- An upright inside each flank of a truck body. It stiffens the 6 mm side plate just ahead of the battery opening and carries one edge of the electrical plate. It is welded to the side plate and to the lower deck.
- Heights count from the lower deck's top face; the upper deck's underside is at 779. Distances inward count from the side plate's inner face.
- Electrical plate: 3 mm thick, about 25 kg with its equipment, shared by two posts. It lies on the front face, with M6 x 10 screws 28 inward at heights 85 and 725.
- Behind: the battery tray stands 22 behind the front face. An 8 mm guide bar is fixed to the post's rear at height 680 and must keep at least 1 mm off the tray.
- A hatch lock's cam turns at height 419. It takes up 4 mm next to the side plate, 20 mm up and down, and reaches past the post's rear face.
- 120 a year.

The weight is small, about 125 N a post, so stiffness and depth decide the shape. A flat bar set square to the side plate acts as a rib. At 52 mm wide it has 12 x 52³ / 12 = 141,000 mm⁴ against the plate's bowing, with no folds to make.

Thickness is squeezed between the electrical plate and the battery. With 12 mm of post and the 8 mm guide, 2 mm remains to the tray. It also leaves room for the thread: an M6 x 10 screw passes the 3 mm plate and holds in 7 mm of steel, so no nuts are needed behind, where nobody can reach.

The post is laser-cut from S235, 779 mm long to fill the height between the decks. The M6 threads' 5 mm core holes are too narrow to laser-cut cleanly in 12 mm plate, so they are drilled and then tapped. A notch 10 mm deep and 70 mm high in the outer edge lets the cam turn. It leaves 42 mm of the width.

CAD program (build123d, mm):

```python
"""Post."""

from functools import cache
from build123d import *

HALF = 400
BODY_TOP = 1140
SIDE_T = 6
HATCH_Z = (452, 1096)
DECK_Z = 340
DECK_T = 15
TOP_DECK_T = 6
POST_W = 52
POST_T = 12
PLATE_SCREW_X = 366
PLATE_SCREW_Z = (440, 1080)
INSIDE = HALF - SIDE_T
DECK_TOP = DECK_Z + DECK_T
HATCH_MID = sum(HATCH_Z) / 2


def pair(pitch, middle=0):
    return middle + pitch / 2, middle - pitch / 2


def span(x, y):
    """A rectangle from x[0] to x[1] and y[0] to y[1], in the open sketch."""
    with Locations((sum(x) / 2, sum(y) / 2)):
        return Rectangle(abs(x[1] - x[0]), abs(y[1] - y[0]))


def window(x, y, r):
    """A cut-out with round corners, in the open sketch."""
    with Locations((sum(x) / 2, sum(y) / 2)):
        RectangleRounded(abs(x[1] - x[0]), abs(y[1] - y[0]), r, mode=Mode.SUBTRACT)


def pierce(points, d):
    """Round holes in the open sketch."""
    with Locations(*points):
        Circle(d / 2, mode=Mode.SUBTRACT)


@cache
def make_post():
    """Stiffens the side plate and carries the electrical plate; origin on the screws' line, 355 below the lower deck's top face, with x toward the side plate"""
    with BuildPart() as part:
        with BuildSketch(Plane.XZ):
            span((INSIDE - PLATE_SCREW_X - POST_W, INSIDE - PLATE_SCREW_X), (DECK_TOP, BODY_TOP - TOP_DECK_T))
            pierce([(0, z) for z in PLATE_SCREW_Z], 6)
            window(pair(20, INSIDE - PLATE_SCREW_X), pair(70, HATCH_MID), 4)  # room for the battery hatch's cam
        extrude(amount=POST_T / 2, both=True)
    return part.part


result = make_post()
```
